Design the clamp that holds a 1.5 kg trim router between two plates on a plunging carriage. The datum is the router's axis (x forward) and the lower end of its barrel (z up).

- Barrel: 58 mm across, 80 mm long.
- Plates: inner faces 50.00 mm apart, each within 0.015 mm. They cover z 10.5 to 76 and end in front at x −26. Behind, the carriage stands between them, forward to x −51 and up to z 44.
- Two M4 screws run from plate to plate at x −36, z 17.5 and 69, and supply the clamping force.
- 4 mm dowels, pressed into both plates from outside once the clamp is in place, reach 5 mm inward at x −36, z 29 and 57. They set the router square.
- A cover stands behind at x −47. Ahead of the plates, a guard's wall stands 44 mm from the axis.
- A snag pushes the cutter's tip, at z −74, sideways with 80 N.
- The clamp must slip in between the plates without force, and come out again with hand tools.
- Wood dust; 500 a year.

The section is the same all the way up, so the clamp is sawn from a 6061-T6 extrusion, then bored and milled. It is anodised against wear from dust and handling.

It is 65.5 mm tall, as tall as the plates. A snag of 80 N acts 117 mm below its middle, 9.4 N m, which the bore takes as about 215 N towards each end, besides the push itself. Round the bore the ring is 6.5 mm thick, and its 35.5 mm radius stays well inside the guard.

The seats are milled 49.94 mm across, 0.06 mm under the plates' spacing. The clamp therefore slips in with its bore still open, and the screws then pull plates and clamp together across a 2 mm slit. It is the upper one that draws the clamp shut: it stands 25 mm above the carriage, where the plates give, while close behind the lower one the carriage holds them apart. A set screw in front adds a stop against slipping.

The dowel holes are 4.06 mm and go right through. A pin punch drives each facing pair of dowels out, and the clamp comes free without spreading the plates.

The part in build123d (millimetres):

```python
"""Router clamp. Its dowel holes go right through: a pin punch drives each pair of dowels out, and the clamp comes off.

Here the router's axis stands at x = 159, and the lower end of its barrel at z = 82.
"""

import math
from build123d import *

DOWEL_D = 4
DOWEL_SLIP = 0.06
ROUTER_X = 159
BARREL_D = 58
CLAMP_D, CLAMP_Z, CLAMP_BACK, CLAMP_HALF, CLAMP_SLIT, CLAMP_SET_Z = 71, (92.5, 158), 118, 25, 2, 133
CLAMP_BOLT_X, CLAMP_BOLT_Z = 123, (99.5, 151)
SEAT_STOCK = 0.5
CLAMP_PLAY = 0.06
BLADE_FRONT = 133
CLAMP_DOWEL_Z = (111, 139)
UP = (Align.CENTER, Align.CENTER, Align.MIN)
FAR = 400


def outline(corners, inset=0.0, z=0.0):
    """A face through corners (x, y, radius), counterclockwise, with every side moved in by inset."""
    points, arcs = [Vector(c[0], c[1], z) for c in corners], []
    for k, corner in enumerate(corners):
        before, after = (points[k] - points[k - 1]).normalized(), (points[(k + 1) % len(points)] - points[k]).normalized()
        turn = math.atan2(before.cross(after).Z, before.dot(after))
        inward = Vector(0, 0, 1).cross(before + after).normalized()
        tip = points[k] + inward * (inset / math.cos(turn / 2))
        r = max(corner[2] - math.copysign(1, turn) * inset, 1) if len(corner) > 2 and corner[2] else 0
        run = r * math.tan(abs(turn) / 2)
        arcs.append((tip - before * run, tip + inward * math.copysign(r / math.cos(turn / 2) - r, turn), tip + after * run, r))
    edges = []
    for k, (start, middle, end, r) in enumerate(arcs):
        edges.append(Edge.make_line(arcs[k - 1][2], start))
        if r:
            edges.append(Edge.make_three_point_arc(start, middle, end))
    return Face(Wire(edges))


def oblong(x0, x1, y0, y1, r=0):
    return [(x1, y0, r), (x1, y1, r), (x0, y1, r), (x0, y0, r)]


def clamp_plan():
    """The extruded section of the router clamp, without its bore."""
    with BuildSketch() as section:
        with Locations((ROUTER_X, 0)):
            Circle(CLAMP_D / 2)
        add(outline(oblong(CLAMP_BACK, ROUTER_X, -CLAMP_HALF - SEAT_STOCK, CLAMP_HALF + SEAT_STOCK, 2)))
    return section.sketch


with BuildPart() as clamp:
    extrude(Plane.XY.offset(CLAMP_Z[0]) * clamp_plan(), CLAMP_Z[1] - CLAMP_Z[0])
    for side in (-1, 1):  # the plates' seats
        seat = oblong(CLAMP_BACK, BLADE_FRONT + SEAT_STOCK, *sorted((side * (CLAMP_HALF - CLAMP_PLAY / 2), side * CLAMP_D)))
        extrude(outline(seat), FAR, mode=Mode.SUBTRACT)
    with Locations((ROUTER_X, 0, CLAMP_Z[1])):
        CounterSinkHole(BARREL_D / 2 + 0.015, BARREL_D / 2 + 0.5, counter_sink_angle=90)
    with Locations((CLAMP_BACK, 0, CLAMP_Z[0])):
        Box(30, CLAMP_SLIT, 100, align=UP, mode=Mode.SUBTRACT)
    with Locations(*[Pos(CLAMP_BOLT_X, 0, z) * Rot(90, 0, 0) for z in CLAMP_BOLT_Z]):
        Cylinder(2.25, 2 * CLAMP_HALF, mode=Mode.SUBTRACT)
    with Locations(*[Pos(CLAMP_BOLT_X, 0, z) * Rot(90, 0, 0) for z in CLAMP_DOWEL_Z]):
        Cylinder((DOWEL_D + DOWEL_SLIP) / 2, 2 * CLAMP_HALF, mode=Mode.SUBTRACT)
    with Locations(Pos(ROUTER_X, 0, CLAMP_SET_Z) * Rot(0, 90, 0)):
        Cylinder(2.5, CLAMP_D, align=UP, mode=Mode.SUBTRACT)

result = clamp.part
```
